- Brakes the tilt of a drone's camera, so that an angle set by finger stays in flight.
- One on each side, between a screw's flange and a fixed nylon eye.
- Sizes from the tilt axis: M2 screw with a 4.7 mm flange; eye 6 mm across with a 2.4 mm hole.
- The screw is locked in the camera with 0.65 mm between flange and eye, and turns with the camera.
- The camera weighs 4 g, its centre about 3 mm ahead of the axis. The pair should hold at least 5 N mm.
- -10 to 40 °C, dust.
- 1,000 a year.

The screw can't be tightened for friction, since it is locked in place. The washer must bring its own spring, so I use EPDM rubber, which stays elastic in the cold.

Sheet of 0.8 mm is squeezed to 0.65 mm, or 19%. I estimate 22 N from that. With a friction of 0.3 at 1.85 mm radius, two washers hold 2 × 22 × 0.3 × 1.85 = 24 N mm. That is well over the 5 N mm asked and still easy for a finger. It has to be measured.

The outside is 4.8 mm, so the whole flange bears on rubber and the washer stays within the eye. The 2.1 mm bore centres it on the screw. A flat ring needs no mould: it is laser-cut from sheet.

CAD program (build123d, mm):

```python
"""Camera washer."""

from build123d import *

CAMERA_WASHER_D = 4.8
RUBBER_BORE = 2.1
RUBBER_T = 0.8


def turned(profile):
    """A solid of revolution about z, from its (radius, z) outline."""
    with BuildPart() as part:
        with BuildSketch(Plane.XZ):
            Polygon(*profile, align=None)
        revolve(axis=Axis.Z)
    return part.part


diameter = CAMERA_WASHER_D

result = turned([(RUBBER_BORE / 2, 0), (diameter / 2, 0), (diameter / 2, RUBBER_T), (RUBBER_BORE / 2, RUBBER_T)])
```
